Six supports carry the upper deck of an indoor delivery robot over its chassis plate. Between the plate's top and the deck's underside there must be 189 mm, alike at all six places so that the deck lies flat. The chassis plate is 8 mm thick, the deck 4 mm, and both have 6.6 mm holes on the supports' axes. Four supports form a rectangle 336 mm wide and 270 mm long; two more stand inside it.

Together they bear at most the loaded robot's 785 N, and a 100 N push from any side, 900 mm above the floor, which adds up to 170 N to a corner support. Batteries and boards fill the space around, so keep each one within 20 mm across. Assembly is by screwdriver from above and below. We need 12,000 a year.

Loads are small here: 785 / 6 + 170 = 301 N on the worst post, if the weight is shared evenly. What matters is equal length and a good thread at both ends. A plain round bar gives both, so I saw 14 mm 6061 bar and face both ends to 189 mm. Bent sheet legs would need more screws and hold the height less well.

The sideways push gives each post about 17 N. Held at both ends, it bends with 17 x 189 / 2 = 1,600 N mm, some 6 MPa. The 14 mm diameter comes from the M6 thread, which keeps 4 mm of wall around it, and from a steady seat on the plates.

Each end is drilled 19 mm deep and threaded for 15 mm. M6 screws of 20 mm below and 16 mm above both reach 12 mm in, two diameters, which suits aluminium. Chamfers of 0.5 mm take off the sharp edges.

The model, in FreeCAD:

```python
"""Deck post."""

import math
import FreeCAD as App
import Part
from FreeCAD import Vector

CHASSIS_Z = 84
CHASSIS_T = 8
CHASSIS_TOP = CHASSIS_Z + CHASSIS_T
THICK = 4
DECK_TOP = 285
DECK_Z = DECK_TOP - THICK
POST_D = 14
Z = Vector(0, 0, 1)


def tan(degrees):
    return math.tan(math.radians(degrees))


POST_H, POST_THREAD, POST_DRILL, POST_CHAMFER = DECK_Z - CHASSIS_TOP, 15, 19, 0.5
height = POST_H

part = Part.makeCylinder(POST_D / 2, height)
part = part.makeChamfer(POST_CHAMFER, [e for e in part.Edges if isinstance(e.Curve, Part.Circle)])

bore = Part.makeCylinder(3, POST_THREAD).multiFuse([
    Part.makeCylinder(2.5, POST_DRILL),
    Part.makeCone(2.5, 0, 2.5 / tan(70), Vector(0, 0, POST_DRILL)),
]).removeSplitter()  # M6
part = part.cut(bore).cut(bore.mirror(Vector(0, 0, height / 2), Z))

result = part
Part.show(result)
```
